One air supply has to feed five tubes on a rehabilitation glove. Design the box that splits it; a separate lid closes the side that faces the wrist.

Datum: the middle of the box, x toward the fingers, y across, z away from the wrist.
- Five silicone tubes arrive at the front in one row, at y = 0, ±10 and ±20 mm. Four are 7 mm outside with a 4 mm bore; the end of the one at y = -20 is 7.9 mm with a 4.5 mm bore.
- The supply hose, of 4 mm bore, comes from behind at y = 0. The wearer must be able to pull it off with one hand while the tubes stay on.
- The lid is a plate of 14.4 x 51.4 x 2 mm with 1.7 mm corners. A 0.4 mm ridge runs round its joint face, and a tongue of 12.4 x 49.4 mm stands 1.6 mm into the box.

The air runs from -60 to +100 kPa at up to 8 L/min, with 150 kPa as proof. The box hangs free on its tubes over the wrist. Yearly volume: 20,000.

ABS moulds cleanly and welds ultrasonically, which gives a tight lid without a seal or screws. The lid drops into a rebate 2.4 mm deep, which takes plate and ridge, with 0.1 mm of play all round.

The box is 54 x 17 x 12 mm with 2.2 mm walls. At 150 kPa the wall opposite the lid, 12.6 mm across inside, sees about 0.5 x 0.15 x (12.6 / 2.2)² = 2.5 MPa.

The tubes push onto barbs of 6 mm, stretching by a third to a half. They swell to 8.8 mm at most, which leaves at least 1.4 mm between neighbours. The inlet barb is only 5.4 mm and holds one hose against five tubes, so the hose should let go first.

The mould parts through the middle of the spigots. One slide cores the five outlets and another the inlet, and every bore narrows inward by 1 degree so that its pin draws out. The narrowest point, in the inlet, is 2.1 mm. The spigots' roots are coned outward by 0.5 mm, since the tubes pull on them.

CAD program (build123d, mm):

```python
"""Manifold body."""

import math
from build123d import *

HOSE_SHANK_D = 5.4
HOSE_BARB_D = 6
HOSE_SPIGOT_BORE = 3
OUTLET_BARB_AT, OUTLET_LENGTH = 6, 8.5
BARB_LAND = 0.4  # a barb seals on this band, and has no knife edge to cut a tube
LEAD_IN = 0.5
DRAFT = 1
MANIFOLD_WIDTH, MANIFOLD_LENGTH, MANIFOLD_RADIUS, MANIFOLD_EDGE = 54, 17, 3, 0.8
MANIFOLD_HEIGHT = 12
MANIFOLD_WALL = 2.2
LID_THICKNESS = 2
LID_RIM = 1.3
LID_PLAY = 0.1
RIDGE_HEIGHT = 0.4
OUTLETS, OUTLET_PITCH, SPIGOT_ROOT = 5, 10, 0.5
INLET_SHANK_D, INLET_BARB_D, INLET_BARB_AT, INLET_LENGTH, INLET_BORE = 4.8, 5.4, 4.5, 8, 2.5  # for a supply hose of 4 mm bore
OUTLET_Y = [OUTLET_PITCH * ((OUTLETS - 1) / 2 - k) for k in range(OUTLETS)]  # little finger to thumb


def turned(outline):
    with BuildPart() as part:
        with BuildSketch():
            Polygon(*outline, align=None)
        revolve(axis=Axis.X)
    return part.part


def barbed(shank, barb, at, length, start=0.0):
    """The outline of a spigot along x: shank, barb, its land and the lead-in."""
    return [(start, shank / 2), (start + at, shank / 2), (start + at, barb / 2), (start + at + BARB_LAND, barb / 2), (start + length, shank / 2 - LEAD_IN / 2)]


def tapered(diameter, length):
    """The radius of a cored bore, that far in from its mouth."""
    return diameter / 2 - length * math.tan(math.radians(DRAFT))


BODY_BACK, REBATE = -MANIFOLD_HEIGHT / 2, LID_THICKNESS + RIDGE_HEIGHT
LID_LENGTH, LID_WIDTH, LID_RADIUS = MANIFOLD_LENGTH - 2 * LID_RIM, MANIFOLD_WIDTH - 2 * LID_RIM, MANIFOLD_RADIUS - LID_RIM
PORTS = [(Pos(MANIFOLD_LENGTH / 2, y), (HOSE_SHANK_D, HOSE_BARB_D, OUTLET_BARB_AT, OUTLET_LENGTH), HOSE_SPIGOT_BORE) for y in OUTLET_Y]
PORTS.append((Pos(X=-MANIFOLD_LENGTH / 2) * Rot(Z=180), (INLET_SHANK_D, INLET_BARB_D, INLET_BARB_AT, INLET_LENGTH), INLET_BORE))


def manifold_chamber():
    """The air chamber, and the rebate that the lid is welded into."""
    with BuildPart() as room:
        with BuildSketch(Plane.XY.offset(BODY_BACK)):
            RectangleRounded(LID_LENGTH + 2 * LID_PLAY, LID_WIDTH + 2 * LID_PLAY, LID_RADIUS + LID_PLAY)
        extrude(amount=REBATE)
        with BuildSketch(Plane.XY.offset(BODY_BACK + REBATE)):
            RectangleRounded(MANIFOLD_LENGTH - 2 * MANIFOLD_WALL, MANIFOLD_WIDTH - 2 * MANIFOLD_WALL, MANIFOLD_RADIUS - MANIFOLD_WALL / 2)
        extrude(amount=MANIFOLD_HEIGHT - MANIFOLD_WALL - REBATE, taper=DRAFT)
        fillet(room.edges().group_by(Axis.Z)[-1], MANIFOLD_EDGE)
    return room.part


def port_bore(frame, spigot, bore):
    length, inward = spigot[-1], MANIFOLD_WALL + LEAD_IN
    return frame * turned([(-inward, 0), (length, 0), (length, bore / 2), (-inward, tapered(bore, length + inward))])


with BuildPart() as part:
    with BuildSketch():
        RectangleRounded(MANIFOLD_LENGTH, MANIFOLD_WIDTH, MANIFOLD_RADIUS)
    extrude(amount=MANIFOLD_HEIGHT / 2, both=True, taper=DRAFT)
    fillet(part.edges().group_by(Axis.Z)[-1], MANIFOLD_EDGE)
    for frame, spigot, _ in PORTS:
        root = [(SPIGOT_ROOT, spigot[0] / 2), (0, spigot[0] / 2 + SPIGOT_ROOT), (-1, spigot[0] / 2 + SPIGOT_ROOT), (-1, 0)]
        add(frame * turned([(spigot[-1], 0), *barbed(*spigot)[:0:-1], *root]))
    add(manifold_chamber(), mode=Mode.SUBTRACT)
    add([port_bore(*port) for port in PORTS], mode=Mode.SUBTRACT)

result = part.part
```
